- The ring round one fan of a cargo drone. It guides the air, adds lift and keeps people off the blades. 144 a year, on a tight price.
- Datum: the fan's axis, heights from the axis of the arm that carries the fan.
- Blade tips at radius 246, height 47. The gap should be small but must never close.
- Room: radius 330, because the next ring stands 670 mm away; top no higher than 200.
- The 25 mm arm enters on the inboard side at height 0.
- Three struts, outboard and at ±90°, each hold the inner wall with two M4 screws 15 mm apart, near radius 259, height -14, 13 mm to one side of the strut's line.
- A bracket holds the inboard outer wall with one M4 screw at height 42.
- About 100 N of lift; knocks in a van; rain, sun, -10 to 35 °C.

A hollow ring is stiff for its weight, and rotomoulding makes one closed and without a seam. PA6 takes knocks. At 144 a year the simple shell mould costs far less than laying up rings by hand.

The wall is 2.5 mm all over, as the process wants. The mould parts at the throat and at the widest girth, so every face leans away from those lines: 1° above the throat, 12° below it, 9° on the outside. The 12° cone also slows the air as it leaves.

The throat is 250 mm in radius, which leaves 4.3 mm to the blade tips. Cold of 30 K takes about 0.4 mm of that. Moulded nylon shrinks unevenly, so the ring cools on a sizing ring.

Outside radius is 302 and height 174 mm. The lip is rounded to 19 and 22 mm, so that air enters smoothly from the side too. Seven 6 mm holes take M4 rivet nuts, because 2.5 mm of nylon won't hold a thread. A 25.25 mm hole lets the arm through both walls.

Rain can creep in round the arm, and without a drain over a third of a litre would stand below the arm's hole. Four 4 mm holes up through the trailing edge let it out, at radius 268.7, the middle of the edge's flat, one in each quarter between the arm and the struts.

The ring keeps people off the blades from the side only. Above and below it is open, and a hand reaches the blades less than 100 mm in. So each ring carries two weatherproof labels that warn to keep away until the blades stand still. They are 100 x 50 mm and sit on the outer wall at height 60, where it is straight, 45° to either side of outboard, to be read on the way to the drone. They warn, but they don't stop a hand.

The model, in FreeCAD:

```python
"""Duct."""

import FreeCAD as App
import Part
from FreeCAD import Vector
from math import asin, degrees, radians, sin, tan

DUCT_R, THROAT_R, DUCT_TOP, DUCT_LOW, DUCT_WALL = 302, 250, 140, -34, 2.5
DIFFUSER, DIFFUSER_Z = 12, 28  # half angle of the exit cone, and where it leaves the throat
FLANK, FLANK_Z = 9, 108  # the outer wall's taper, and where it starts
THROAT_DRAFT, THROAT_Z = 1, 98  # the throat opens toward the lip
DUCT_CORNERS = [  # radius, height, rounding; the trailing edge is blunt
    (THROAT_R + (DIFFUSER_Z - DUCT_LOW) * tan(radians(DIFFUSER)), DUCT_LOW, 4),
    (274, DUCT_LOW, 4),
    (DUCT_R - (FLANK_Z - 8) * tan(radians(FLANK)), 8, 250),
    (DUCT_R, FLANK_Z, 150),
    (DUCT_R, DUCT_TOP, 19),
    (266, DUCT_TOP, 22),
    (THROAT_R + (THROAT_Z - DIFFUSER_Z) * tan(radians(THROAT_DRAFT)), THROAT_Z, 130),
    (THROAT_R, DIFFUSER_Z, 60)]
ARM_D = 25
STRUT_TIP_Z = -14
STRUT_SCREW_Y = 13
STRUT_SCREW_STEP = 15
STRUT_WAYS = (-90, 0, 90)  # degrees from outboard
RIVET_NUT_D = 6
POST_SCREW_Z = 42
DRAIN_D, DRAIN_R = 4, 268.7  # in the middle of the trailing edge's flat
DRAIN_WAYS = (45, 135, 225, 315)  # degrees from outboard, clear of the arm and the struts
X, Y, Z = Vector(1, 0, 0), Vector(0, 1, 0), Vector(0, 0, 1)


def drill(piece, holes):
    """Cuts (at, along, d, depth) holes into the piece."""
    return piece.cut([Part.makeCylinder(d / 2, depth, at, along) for at, along, d, depth in holes])


def rounded(corners, inset=0):
    """An outline through (radius, height, rounding) corners, all convex, moved inward by the inset."""
    points = [Vector(x, 0, z) for x, z, _ in corners]
    arcs = []
    for i, (x, z, radius) in enumerate(corners):
        corner = points[i]
        back = (points[i - 1] - corner).normalize()
        ahead = (points[(i + 1) % len(points)] - corner).normalize()
        middle = (back + ahead).normalize()
        half = back.getAngle(ahead) / 2
        centre = corner + middle * (radius / sin(half))
        reach = radius / tan(half)
        through = (corner + back * reach, centre - middle * radius, corner + ahead * reach)
        arcs.append([centre + (p - centre) * ((radius - inset) / radius) for p in through])
    edges = []
    for i, arc in enumerate(arcs):
        edges.append(Part.LineSegment(arcs[i - 1][2], arc[0]).toShape())
        edges.append(Part.Arc(*arc).toShape())
    return Part.Face(Part.Wire(edges))


def duct_section():
    return rounded(DUCT_CORNERS)


def diffuser_r(z):
    return THROAT_R + (DIFFUSER_Z - z) * tan(radians(DIFFUSER))


def flank_r(z):
    return DUCT_R - (FLANK_Z - z) * tan(radians(FLANK))


def turned(vector, axis, angle):
    return App.Rotation(axis, angle).multVec(vector)


def strut_foot():
    """The strut's outer flange: its middle on the duct's cone, the way into the wall, and the way up along it."""
    turn = App.Rotation(Z, degrees(asin(STRUT_SCREW_Y / diffuser_r(STRUT_TIP_Z))))
    tilt = turn * App.Rotation(Y, -DIFFUSER)
    return turn.multVec(Vector(diffuser_r(STRUT_TIP_Z), 0, STRUT_TIP_Z)), tilt.multVec(X), tilt.multVec(Z)


FOOT_AT, FOOT_IN, FOOT_UP = strut_foot()
FOOT_SCREWS = [FOOT_AT + FOOT_UP * (s * STRUT_SCREW_STEP / 2) for s in (1, -1)]
POST_NUT, POST_IN = Vector(-flank_r(POST_SCREW_Z), 0, POST_SCREW_Z), turned(X, Y, -FLANK)
INSERTS = [(turned(p, Z, a), turned(FOOT_IN, Z, a)) for a in STRUT_WAYS for p in FOOT_SCREWS] + [(POST_NUT, POST_IN)]
DUCT_HOLES = [(at - way, way, RIVET_NUT_D, DUCT_WALL + 3) for at, way in INSERTS] + [(Vector(-DUCT_R, 0, 0), X, ARM_D + 0.25, 60)]
DUCT_HOLES += [(turned(Vector(DRAIN_R, 0, DUCT_LOW - 1), Z, a), Z, DRAIN_D, DUCT_WALL + 3) for a in DRAIN_WAYS]


def duct_room():
    return rounded(DUCT_CORNERS, DUCT_WALL)


# Two warning labels go on the outer wall at height 60, 45 degrees to either side of outboard
duct = duct_section().revolve(Vector(0, 0, 0), Z, 360)
duct = duct.cut(duct_room().revolve(Vector(0, 0, 0), Z, 360))
duct = drill(duct, DUCT_HOLES)

result = duct
Part.show(result)
```
